We need the fixed half of the end stop for the base axis of a welding robot. It stands upright in a boss of the iron base, 162 mm from the axis. Heights count from the boss's machined face. The boss is 44 mm deep and 48 × 72 mm in plan, the 48 measured outward from the axis; you size the socket, but an 11 mm grease passage crosses the boss with its centre 22 mm to one side of yours.

A cast dog on the turret sweeps past between 25 and 40 mm up, and the turret's underside is at 40 mm. The turret's edge overhangs your part wherever it stands. A urethane sleeve of 26 mm outside diameter goes over your part and needs at least 3 mm of wall.

In an overrun the arm brings about 500 J. No more than 30 kN may reach the castings. The part may be spoilt, but a fitter must be able to replace it on site. Dusty, sometimes wet. 3,000 a year.

This part has to give way before the castings do, so it should bend and not snap. I turn it from S355 bar, leave it soft and zinc plate it against the wet.

The sleeve's wall allows 20 mm, but I make the pin 19. The dog pushes at about 31 mm above the socket, so the pin starts to fold at 19³/6 × 345 / 31 = 13 kN. As it leans away, the dog's lower edge takes over, only 25 mm up, and the steel hardens towards its tensile strength of 470 to 630 MPa. That makes 21 kN to 19³/6 × 630 / 25 = 29 kN. A 20 mm pin could reach 34 kN, 4 kN over the limit. I ask for an 18.5 mm bore in the sleeve, so that it grips; that leaves 3.75 mm of wall. The thinner pin takes up a seventh less energy than a 20 mm one. Whether it takes up all 500 J before the dog rides over it must be tested.

It stands 37 mm high, which overlaps the dog by 12 mm and clears the turret by 3. Another 36 mm sits in the boss, with 7 mm of iron left beside the grease passage. At 18.96 mm it slips into a 19 mm socket with retaining compound, so it needs no press. Both ends are chamfered.

Under a plain rim, a fitter couldn't replace it without lifting off the turret: it is 73 mm long, and there are only 40 mm above the boss. So I ask the turret's designer for a round-ended notch in the rim, 30 mm wide, cut right through, centred 162 mm from the axis and 45° from the dog, on the side away from the lower arm. With the notch turned over the socket, the fitter saws off the bent end, heats, taps and draws the stub, and drops in a new pin and sleeve.

The part in build123d (millimetres):

```python
"""Swing pin."""

from build123d import *

PLAY = 0.04
LEAD_IN = 0.5
SWING_PIN = 19  # its socket too; a pin of 20 could pass on more than 30 kN
SWING_PIN_SUNK = 36
SWING_PIN_HIGH = 37
SWING_PIN_PROFILE = [(0, -SWING_PIN_SUNK), ((SWING_PIN - PLAY) / 2, -SWING_PIN_SUNK), ((SWING_PIN - PLAY) / 2, SWING_PIN_HIGH), (0, SWING_PIN_HIGH)]


def spun(profile, at=Plane.XY):
    """A profile (radius, height) revolved about the normal of at."""
    return Solid.revolve(Face(Wire.make_polygon([at.from_local_coords((r, 0, z)) for r, z in profile])), 360, Axis(at.origin, at.z_dir))


def broken(profile):
    """The profile of a turned piece with a chamfer on each square outside corner."""
    points, out = [Vector(*p) for p in profile], []
    for k, here in enumerate(points):
        come, go = here - points[k - 1], points[(k + 1) % len(points)] - here
        shortest = min(come.length, go.length)
        if here.X and abs(come.dot(go)) < 1e-6 and come.cross(go).Z > 0 and shortest >= 1:
            size = LEAD_IN if shortest >= 3 else 0.3
            out += [here - come.normalized() * size, here + go.normalized() * size]
        else:
            out.append(here)
    return [(p.X, p.Y) for p in out]


profile = SWING_PIN_PROFILE

with BuildPart() as ring:
    add(spun(broken(profile)))

result = ring.part
```
